Here is the core of a welding robot's hollow wrist. Datum: where the bend axis (y, left) crosses the tool axis (x, forward). A torch cable runs along x, through a 50 mm bore in the tool flange, and must stay clear while the wrist bends from -135° to +90°.

- Right: bend reducer on y = -48, pilot 70 × 12 deep, eight M4 on 82.
- Left: pivot piece on y = 61, pilot 42, six M4 on 51. A bevel pair works behind it, to y = 30.
- Front, x = 64: bearing housing, 116 mm outside, six M4 on 101, two 4 mm dowels on 100. A gear wheel of 83 mm reaches 13 mm in, with a 78 mm seal behind it.
- A side shaft along x at y = 47.6, in a needle bearing 14 mm outside.
- On top of the ring: a lug that marks the twist's home, where the tool flange's pin stands under it.

The fork's faces stand 124 mm apart. Load: 10 kg at 200 mm; peaks of 51 N m in bend, 30 N m in twist. The gears run in grease. 1,500 a year.

The torch cable decides the form. A ring carries the tool side, and behind it stand two separate lugs, a 96 mm drum for the reducer and an ear about 67 mm across for the pivot, with 54 mm free between them. The cable, slimmer than the flange's 50 mm bore, passes through that gap.

The material is A356, to keep the mass at the end of the arm low. At 1,500 a year a gravity die pays for itself on a piece this small. The die parts on the plane of both axes. The bore through the ring lies across its pull, so a sand core makes it.

The ring is 26 mm deep and stepped for wheel, seal and cable. The side shaft's seat is drilled from the same front face, as its distance of 47.6 mm sets the gear mesh. The needle bearing's bore is 13.97 mm, for a press fit.

Two M6 ports in the drum's rim, a quarter turn apart, let grease in and air out behind the reducer.

The part in CadQuery (millimetres):

```python
"""Wrist body."""

import math
import cadquery as cq


def top(z, x=0, y=0):
    return cq.Plane((x, y, z), (1, 0, 0), (0, 0, 1))


def under(z, x=0, y=0):
    return cq.Plane((x, y, z), (1, 0, 0), (0, 0, -1))


def right(y, x=0, z=0):
    return cq.Plane((x, y, z), (1, 0, 0), (0, -1, 0))


def left(y, x=0, z=0):
    return cq.Plane((x, y, z), (1, 0, 0), (0, 1, 0))


def front(x, y=0, z=0):
    return cq.Plane((x, y, z), (0, 1, 0), (1, 0, 0))


def rear(x, y=0, z=0):
    return cq.Plane((x, y, z), (0, -1, 0), (-1, 0, 0))


def polar(radius, angle, centre=(0, 0)):
    return (centre[0] + radius * math.cos(math.radians(angle)), centre[1] + radius * math.sin(math.radians(angle)))


def ring(diameter, count, start=0):
    """Spots evenly spaced on a bolt circle."""
    return tuple(polar(diameter / 2, start + 360 * k / count) for k in range(count))


def rounded(x0, y0, x1, y1, r):
    """Outlines are circles (x, y, r), anticlockwise, joined by tangents; a negative r is a hollow. This one is a rectangle."""
    return ((x0 + r, y0 + r, r), (x1 - r, y0 + r, r), (x1 - r, y1 - r, r), (x0 + r, y1 - r, r))


class Thread:
    def __init__(self, pitch, drill, counterbore):
        self.pitch = pitch
        self.drill = drill
        self.counterbore = counterbore


G18 = 9.73  # G 1/8 pipe thread
THREAD = {4: Thread(0.7, 3.3, 8), 6: Thread(1, 5, 11), G18: Thread(0.907, 8.8, 16)}


class Bolts:
    """A set of screws. The plane is the mouth of the tapped holes; grip is what lies between it and the heads."""

    def __init__(self, size, length, grip, spots, plane):
        self.size = size
        self.length = length
        self.grip = grip
        self.spots = spots
        self.plane = plane

    @property
    def tapped(self):
        return self.length - self.grip + 2 * THREAD[self.size].pitch

    @property
    def drilled(self):
        return self.tapped + 3 * THREAD[self.size].pitch


class Gear:
    def __init__(self, module, teeth):
        self.module = module
        self.teeth = teeth

    @property
    def radius(self):
        return self.module * self.teeth / 2


TORCH_BORE = 50
DRAFT = 1.5  # degrees on castings
STOCK = 3
LEAD_IN = 0.8
CENTRE = ((0, 0),)
HOME_HOLE = (4, 7)  # one on each side of a joint: a two-pin gauge enters both at its home position
EAR_GAP, BEND_DRUM, BEND_SEAT, EAR, EAR_Y = 27, 96, right(-48), 66, 61
WRIST_RING, WRIST_RING_X, WRIST_LUG, WRIST_LUG_Z = 116, (38, 64), rounded(46, -7.5, 63, 7.5, 3), (52, 72)
BEND_POCKET = (70, 14)
T_WHEEL = Gear(0.8, 102)
T_PINION = Gear(0.8, 17)
SIDE_Y = T_WHEEL.radius + T_PINION.radius
BEVEL_ROOM = (42, 31)
WRIST_FACE = front(WRIST_RING_X[1])
WRIST_SEAT, SIDE_SEAT = ((86, 13), (78, 19), (54, 28)), ((16, 13), (13.97, 41), (11, 48))  # 14 R7, for a drawn cup in light metal
B_CASE_BOLTS = Bolts(4, 16, 8, ring(82, 8, 22.5), BEND_SEAT)
TRUNNION_BOLTS = Bolts(4, 20, 10, ring(51, 6, 30), left(EAR_Y))
TWIST_BOLTS = Bolts(4, 30, 21, ring(101, 6, 30), WRIST_FACE)
TWIST_DOWELS = (polar(50, 60), polar(50, 230))
WRIST_PLUG = Bolts(G18, 8, 0, CENTRE, rear(2 - EAR / 2, SIDE_Y))  # also the way to the bevel wheel's screw
WRIST_VENT = Bolts(6, 6, -1, CENTRE, right(-WRIST_RING / 2 - 0.5, 57))
BEND_PORT_Y, BEND_PORT_DEEP = -36, 14  # grease inlet and vent of the room behind the B reducer
BEND_PORTS = tuple(Bolts(6, 6, -1, CENTRE, plane) for plane in (rear(-BEND_DRUM / 2, BEND_PORT_Y), under(-BEND_DRUM / 2, 0, BEND_PORT_Y)))
WRIST_HOME = top(BEND_DRUM / 2, 0, -40)


def tangents(circles):
    """The arcs of an outline, as (start, middle, end); straight lines join them."""
    circles = list(circles)
    normals = []
    for (x0, y0, r0), (x1, y1, r1) in zip(circles, circles[1:] + circles[:1]):
        normals.append(math.degrees(math.atan2(y1 - y0, x1 - x0) - math.acos((r0 - r1) / math.hypot(x1 - x0, y1 - y0))))
    arcs = []
    for (x, y, r), a, b in zip(circles, normals[-1:] + normals, normals):
        sweep = (b - a) % 360 if r > 0 else -((a - b) % 360)
        arcs.append(tuple(polar(r, a + sweep * share, (x, y)) for share in (0, 0.5, 1)))
    return arcs


def outline(plane, circles):
    """The closed wire of an outline, drawn on a plane."""
    sketch = cq.Workplane(plane)
    if len(circles) == 1:
        (x, y, r), = circles
        return sketch.moveTo(x, y).circle(r)
    arcs = tangents(circles)
    sketch = sketch.moveTo(*arcs[-1][2])
    for start, middle, end in arcs:
        sketch = sketch.lineTo(*start).threePointArc(middle, end)
    return sketch.close()


def disc(diameter, x=0, y=0):
    return ((x, y, diameter / 2),)


def slab(plane, circles, high, edge=0, draft=DRAFT):
    """An outline raised from a plane with draft, its far edge rounded."""
    block = outline(plane, circles).extrude(high, taper=draft)
    if edge:
        block = block.faces(cq.selectors.DirectionMinMaxSelector(plane.zDir)).edges().fillet(edge)
    return block


def both_ways(plane, circles, high, edge=0):
    """A slab to each side of a parting plane."""
    half = slab(plane, circles, high, edge)
    return half.union(half.mirror(plane.zDir, plane.origin))


def sink(body, plane, points, spots=CENTRE):
    """Cuts a round shape, given as (radius, z) from its mouth inward, at each spot."""
    cutter = (
        cq.Workplane("XZ")
        .polyline([(0, points[0][1]), *points, (0, points[-1][1])])
        .close()
        .revolve(360, (0, 0, 0), (0, 1, 0))
        .val()
    )
    place = cq.Location(plane)
    cutters = [cutter.moved(place * cq.Location((x, y, 0))) for x, y in spots]
    return body.cut(cq.Workplane(obj=cq.Compound.makeCompound(cutters)))


def bore(body, plane, diameter, depth, spots=CENTRE, above=0):
    return sink(body, plane, [(diameter / 2, above), (diameter / 2, -depth)], spots)


def seat(body, plane, steps):
    """A stepped bore, (diameter, depth) from the widest on, with a lead-in at its mouth."""
    points, z = [(steps[0][0] / 2 + LEAD_IN, 0)], -LEAD_IN
    for diameter, depth in steps:
        points += [(diameter / 2, z), (diameter / 2, -depth)]
        z = -depth
    return sink(body, plane, points)


def skim(body, plane, circles, high=STOCK + 2):
    """Machines a cast face down to the plane."""
    return body.cut(slab(plane, circles, high, draft=0))


def tap(body, bolts, drilled=0):
    """Tapped holes: the thread at its major diameter, and the tap drill beyond it."""
    r, core = bolts.size / 2, THREAD[bolts.size].drill / 2
    points = [(r, 0), (r, -bolts.tapped), (core, -bolts.tapped), (core, -(drilled or bolts.drilled))]
    return sink(body, bolts.plane, points, bolts.spots)


def wrist_casting():
    (x0, x1), drum = WRIST_RING_X, BEND_SEAT.origin.y - STOCK

    def drafted(shape, *plan):
        return shape.intersect(both_ways(top(0), rounded(*plan, 3), 80))

    ring_block = slab(rear(x1 + 2 * STOCK), ((0, 0, WRIST_RING / 2), (-SIDE_Y, 0, 13)), x1 + 2 * STOCK - x0 + 0.5, 5, draft=0)
    drum_block = slab(left(drum - 1), ((0, 0, BEND_DRUM / 2), (46, -14, 10), (46, 14, 10)), 1.5 - drum - EAR_GAP, 5, draft=0)
    ear_block = both_ways(right(43), ((0, 0, EAR / 2 + 1), (48, -8, 14), (48, 8, 14)), 43.5 - EAR_GAP, 4)
    ear_boss = slab(left(50), disc(EAR - 1), 20, draft=0)
    wrist = (
        drafted(ring_block, x0, -90, x1 + STOCK, 90)
        .union(drafted(drum_block, -90, drum, 90, -EAR_GAP))
        .union(drafted(ear_block, -90, EAR_GAP, 90, EAR_Y - 2))
        .union(drafted(ear_boss, -90, 0, 90, EAR_Y + STOCK))
        .union(slab(top(WRIST_LUG_Z[0]), WRIST_LUG, WRIST_LUG_Z[1] - WRIST_LUG_Z[0], 2))
    )
    return bore(wrist, WRIST_FACE, TORCH_BORE - 2, x1 - x0 + 2, above=4)


wrist = wrist_casting()
wrist = skim(wrist, WRIST_FACE, disc(160))
wrist = seat(wrist, WRIST_FACE, WRIST_SEAT)
for diameter, depth in SIDE_SEAT:
    wrist = bore(wrist, WRIST_FACE, diameter, depth, ((SIDE_Y, 0),))
wrist = bore(wrist, WRIST_FACE, 4, 6, TWIST_DOWELS)
wrist = skim(wrist, BEND_SEAT, disc(BEND_DRUM + 1), 12)
wrist = seat(wrist, BEND_SEAT, (BEND_POCKET,))
wrist = skim(wrist, left(EAR_Y), disc(EAR))
wrist = seat(wrist, left(EAR_Y), (BEVEL_ROOM,))
for bolts in (B_CASE_BOLTS, TRUNNION_BOLTS, TWIST_BOLTS):
    wrist = tap(wrist, bolts)
wrist = bore(wrist, WRIST_PLUG.plane, THREAD[G18].counterbore, 0, above=4)
wrist = bore(wrist, WRIST_PLUG.plane, G18, 12)
wrist = tap(wrist, WRIST_VENT, drilled=17)
for port in BEND_PORTS:
    wrist = tap(wrist, port, drilled=BEND_PORT_DEEP)
wrist = bore(wrist, WRIST_HOME, *HOME_HOLE, above=3)

result = wrist
```
